A foam toy jet of about 48 g needs a cockpit canopy on its nose. It is for looks only, but it sits far forward, where every gram upsets the balance.

- Seat: a flat face 38.2 mm long and open at both sides, about 13.5 mm wide at the front and 19 mm at the rear. Its end walls lean out by 8°. Measure y aft from its front end and z up from its face.
- A foam plug rises 3 mm from the seat, from y = 4 to 35. At its foot it is 13.2 mm wide at y = 5 and 16 mm wide from y = 22 on. Its sides lean inward.
- The body's skin stands about 3.2 mm above the seat at the front end and 6.5 mm at the rear. The canopy should run into both.
- Looks like silvered cockpit glass.
- Stays on in crashes and has no sharp edge that a child can reach.
- 200,000 a year.

Mass decides this part. A shell of 0.3 mm PETG has about 1,000 mm² of skin, so it weighs some 0.4 g. A shell that thin is vacuum-formed over a raised tool, trimmed at the rim and painted silver. Its skin is drawn from some 600 mm² of plan, so the sheet starts at about 0.5 mm.

The shell is 38 mm long, which leaves 0.2 mm in the seat. It is about 17 mm wide and rises to 8.8 mm at y = 22, then falls to about 6 mm at the back and 2.9 mm at the front. That is 0.3 mm below the body's skin at the front and 0.5 mm below it at the rear. The seat's end walls lean out and the shell's ends lean in, which leaves a groove, 1 mm wide at the front and 1.9 mm at the rear with the shell's rounded edge counted in. So the shell does not run into the skin as it should. Its crown must rise by 0.3 mm at the front end and 0.5 mm at the rear, and the body's mould must stand the seat's end walls up from 8° to 1.5°, the draft of the body's ducts. That leaves a line 0.7 mm wide at the front, like the body's 0.7 mm panel lines, and 1.2 mm at the rear, which is 0.5 mm wider than they are. The end faces lean in by 5° so that the shell comes off its tool. A 4 mm radius takes a little off the plan's corners, but the shell is narrower than that plan, so this radius alone leaves a sharp edge round each end face, where a child can reach it. That edge is therefore rounded by 0.5 mm: 0.2 mm on the tool, and the 0.3 mm sheet over it. The rounding adds 0.2 mm to the groove at the front and 0.3 mm at the rear, which the widths above include. The model below draws the shell alone, without the seat, and still has the low crown at both ends.

Inside, the shell follows the foam plug's flanks with 0.1 mm each side. The plug centres it sideways and gives the glue a face to hold, so the shell needs no flange or tabs. The sheet touches the tool's crown first and stays thickest there. It thins down the flanks toward the rim, which does no harm on a part that carries nothing, and the tool still sets the inside that fits the plug.

The part in build123d (millimetres):

```python
"""Canopy."""

import math
from build123d import *

CANOPY_L, CANOPY_T, CANOPY_DRAFT = 38, 0.3, 5
CANOPY_EDGE = 0.5  # radius outside, where the skin meets each end face; the tool has CANOPY_T less
CANOPY = [(-2, 6, 1.4), (5, 7.1, 5.4), (13, 7.9, 7.9), (22, 8.4, 8.8), (31, 8.5, 7.7), (40, 8.2, 5.2)]  # y, half width, height


def curve(points, **words):
    return Edge.make_spline([Vector(p) for p in points], parameters=list(range(len(points) + bool(words.get("periodic")))), **words)


def oval(y, half, bottom, top, mid, full):
    """A closed section across y, widest at height mid."""
    points = []
    for k in range(20):
        s, c = math.sin(k * math.pi / 10), -math.cos(k * math.pi / 10)
        power, high = (2 / full[0], top - mid) if c > 0 else (2 / full[1], mid - bottom)
        points.append((half * math.copysign(abs(s) ** power, s), y, mid + high * math.copysign(abs(c) ** power, c)))
    return Wire([curve(points, periodic=True)])


def drafted(w, l, z0, z1, draft, r=0, at=(0, 0)):
    """A block of w by l at z0 that narrows toward z1."""
    with BuildPart() as block:
        with BuildSketch(Plane.XY.offset(z0)):
            with Locations(at):
                RectangleRounded(w, l, r) if r else Rectangle(w, l)
        extrude(amount=z1 - z0, taper=draft)
    return block.part


def bubble(inset=0):
    """The canopy's outside, or with an inset the room in it."""
    shape = Solid.make_loft([oval(y, w - inset, -3, h - inset, -1, (2, 2)) for y, w, h in CANOPY])
    plan = drafted(2 * CANOPY[3][1] + 1 - 2 * inset, CANOPY_L - 2 * inset, 0, 12, CANOPY_DRAFT, 4 - inset, (0, CANOPY_L / 2))
    with BuildPart() as dome:
        add(shape & plan)
        # Round the skin's edges at both ends, but not along the rim
        skin = dome.faces().sort_by(SortBy.AREA)[-1]
        fillet([e for e in skin.edges() if e.center().Z > 0.01], CANOPY_EDGE - inset)
    return dome.part


outside, room = bubble(), bubble(CANOPY_T)
with BuildPart() as canopy:
    add(outside)
    add(room, mode=Mode.SUBTRACT)

result = canopy.part
```
